Dirt must not fall back out of a pool robot's filter when the pump stops. Design the non-return leaf over its inlet, measured from the hinge line.

The inlet is 119 mm wide and runs from 0.6 to 24.7 mm in front of the hinge. Its flat seat lies 2 mm below the hinge line. At each end, from 2.3 to 4.6 mm outside the inlet, a pocket 4.5 by 4.3 mm holds the hinge. A stop lets the leaf open by 70 degrees. In front there is room up to 27 mm from the hinge.

Flow from below, 8.5 m³/h, should open it, and it must close under its own weight in water. When the robot is lifted, up to 180 mm of water stands on it. We use 40,000 a year, and there is no room for a spring.

Without a spring, the leaf has to sink. Acetal, at 1.41 g/cm³, does so reliably, and it turns freely in plastic pockets.

The leaf is a flat plate 2 mm thick. It laps the seat by 2 mm at each end and by 1.7 mm in front. Standing water of 180 mm puts about 5 N on it, which a 2 mm plate over a 24 mm gap hardly feels. A soft flap could be pressed into the inlet.

Plate and hinge are one piece. A round spine of 3.9 mm runs along the rear edge and sticks out at both ends as pins, loose enough in the pockets for grit. The plate's underside lies 0.05 mm below the spine's lowest line, so the leaf rests flat on the seat. It is moulded in a two-part mould that splits through the spine.

CAD program (build123d, mm):

```python
"""Inlet flap. A stiff leaf on a round spine, about its hinge. The water lifts it, and it falls shut when the pump stops."""

import math
from build123d import *

SEAM = 0.3
DOOR_PIVOT_Y = 91
DOOR_PIN_D = 4.2
INLET_X = (-126.5, -7.5)
INLET_PIVOT_Y = 61.7
INLET_PIN_D = 4
INLET_FLAP_T = 2


def tan(degrees):
    return math.tan(math.radians(degrees))


def outline(points):
    """A closed wire through corners (u, v) or (u, v, radius)."""
    ends = []
    for before, corner, after in zip(points[-1:] + points[:-1], points, points[1:] + points[:1]):
        at, r = Vector(corner[:2]), corner[2] if len(corner) > 2 else 0
        a, b = (Vector(before[:2]) - at).normalized(), (Vector(after[:2]) - at).normalized()
        half = math.acos(max(-1, min(1, a.dot(b)))) / 2
        ends.append([at + a * (r / math.tan(half)), at + (a + b).normalized() * (r / math.sin(half) - r), at + b * (r / math.tan(half))] if r else [at])
    edges = []
    for here, there in zip(ends, ends[1:] + ends[:1]):
        edges += [Edge.make_three_point_arc(*here)] if len(here) > 1 else []
        edges.append(Edge.make_line(here[-1], there[0]))
    return Wire(edges)


def grown(points, by):
    """The same corners, with every side moved outward."""
    hand = math.copysign(1, sum(a[0] * b[1] - a[1] * b[0] for a, b in zip(points, points[1:] + points[:1])))
    moved = []
    for before, corner, after in zip(points[-1:] + points[:-1], points, points[1:] + points[:1]):
        at = Vector(corner[:2])
        a, b = (at - Vector(before[:2])).normalized(), (Vector(after[:2]) - at).normalized()
        at += Vector(a.Y + b.Y, -a.X - b.X) * (hand * by / (1 + a.dot(b)))
        r = corner[2] if len(corner) > 2 else 0
        moved.append((at.X, at.Y, r and max(r + by * hand * math.copysign(1, a.cross(b).Z), 0.4)))
    return moved


def oblong(u0, u1, v0, v1, r=0):
    return [(u0, v0, r), (u1, v0, r), (u1, v1, r), (u0, v1, r)]


def prism(plane, points, start, end, draft=0):
    """The outline at height start over the plane, drawn to height end and narrowing by the draft."""
    first = plane.offset(start) * outline(points)
    if not draft:
        return Solid.extrude(Face(first), plane.z_dir * (end - start))
    return Solid.make_loft([first, plane.offset(end) * outline(grown(points, -abs(end - start) * tan(draft)))], ruled=True)


def rod(d, start, end, draft=0):
    """A round boss or hole of diameter d at start, narrowing by the draft toward end."""
    way = Vector(end) - Vector(start)
    plane = Plane(Vector(start), z_dir=way.normalized())
    return Solid.make_cone(d / 2, d / 2 - way.length * tan(draft), way.length, plane) if draft else Solid.make_cylinder(d / 2, way.length, plane)


INLET_LAP, INLET_PIN_L = 2, 2.6
INLET_PINS_X = [(INLET_X[0] - INLET_LAP - INLET_PIN_L, INLET_X[0] - INLET_LAP - SEAM), (INLET_X[1] + INLET_LAP + SEAM, INLET_X[1] + INLET_LAP + INLET_PIN_L)]
SILL_Y = DOOR_PIVOT_Y - DOOR_PIN_D / 2 - 0.5  # the front edge of the inlet's seat, 26.7 mm in front of the hinge

(x0, x1), r = INLET_X, INLET_PIN_D / 2
with BuildPart() as flap:
    add(prism(Plane.XY, oblong(x0 - INLET_LAP, x1 + INLET_LAP, INLET_PIVOT_Y - SILL_Y + 0.3, -0.3), -r, INLET_FLAP_T - r))
    add(rod(INLET_PIN_D - 0.1, (INLET_PINS_X[0][0], 0, 0), (INLET_PINS_X[1][1], 0, 0)))

result = flap.part
```
